This arm carries the tip wheel of a robot's climbing flipper. The datum is its inner face, on the root axis, with x toward the wheel.

- Root: an axle flange of 54 mm with a 31.97 mm spigot, 6 mm long, and six M4 threads on a 21.5 mm radius.
- Wheel axle at x = 147.4. It is screwed to an eccentric bush, 17.94 mm across, with a 23 × 2 mm flange on the inner side. The bush is 4.7 mm long and centred at x = 145.6, y = -1.8. The axle's 26 mm shoulder clamps the arm against that flange.
- Inboard: the main belt's edge runs 2 mm from the datum. The belt's back lies 45.6 mm from the root axis, and the arm must keep it from creeping off.
- Outboard: the wheel starts at 6 mm and a pulley at 8 mm.

Loads: 45 N m about the root, and 60 N sideways at the wheel's tread, 86.5 mm from its axle, when the robot turns. Expect knocks on steps. Eight a year.

Only 6 mm is free between the datum and the wheel, so the arm is a flat plate of 5 mm.

The root end has a 46 mm radius, just past the belt's back, and so guides the belt's edge. The tip end has a 28 mm radius round the bush, and straight tangents join the two. A teardrop window takes weight out of the middle and leaves about 17 mm of metal on each side. There the side force bends the plate most when the arm stands upright, with the tread straight below the axle: 60 N × (59 + 86.5) mm = 8.7 N m over 146 mm³, or 60 MPa. Knocks could be many times that, which is why I take 7075-T6.

The spigot centres the arm and six M4 screws carry the torque: 45 N m / 21.5 mm / 6 = 350 N each. Their button heads stay below the pulley.

The bush sits in an 18 mm bore with a recess 2 mm deep, so its flange lies flush beside the belt. As the bush is 0.3 mm shorter than the plate, the axle clamps the arm and not the bush. The arm is milled from plate, inner face first, then anodised.

The part in OpenSCAD (millimetres):

```openscad
// Flipper arm. Z = 0 is the inner face; X runs to the tip axle.

$fn = 192;
eps = 0.01;

arm_length = 147.4;
// the tip axle's eccentric bush
tension_throw = 2.5;
tension_turn = 45;
tension_d = 18;
tension_flange_d = 23;
tension_flange_t = 2;
arm_t = 5;
arm_root_r = 46;
arm_tip_r = 28;
arm_pilot_d = 32;
arm_screw_r = 21.5;
clear_m4 = 4.5;

function polar(r, degrees) = [r * cos(degrees), r * sin(degrees)];

tension_at = [arm_length, 0] - polar(tension_throw, tension_turn);

// Two circles, at the origin and along X, with their tangents.
module teardrop(first, second, apart) {
    hull() {
        circle(first);
        translate([apart, 0]) circle(second);
    }
}

// A bore going up from the inner face.
module bored(d, depth) {
    translate([0, 0, -eps]) cylinder(d = d, h = depth + eps);
}

// A bored seat with its lead-in.
module seat(d, depth) {
    bored(d, depth);
    translate([0, 0, -eps])
        cylinder(r1 = d / 2 + 0.4 + eps, r2 = d / 2, h = 0.4 + eps);
}

difference() {
    linear_extrude(arm_t)
        difference() {
            teardrop(arm_root_r, arm_tip_r, arm_length);
            translate([88, 0]) teardrop(18, 15, 22);
            for (a = [0 : 60 : 300])
                translate(polar(arm_screw_r, a)) circle(d = clear_m4);
        }
    seat(arm_pilot_d, arm_t + eps);
    translate(tension_at) {
        bored(tension_d, arm_t + eps);
        bored(tension_flange_d + 0.4, tension_flange_t);
    }
}
```
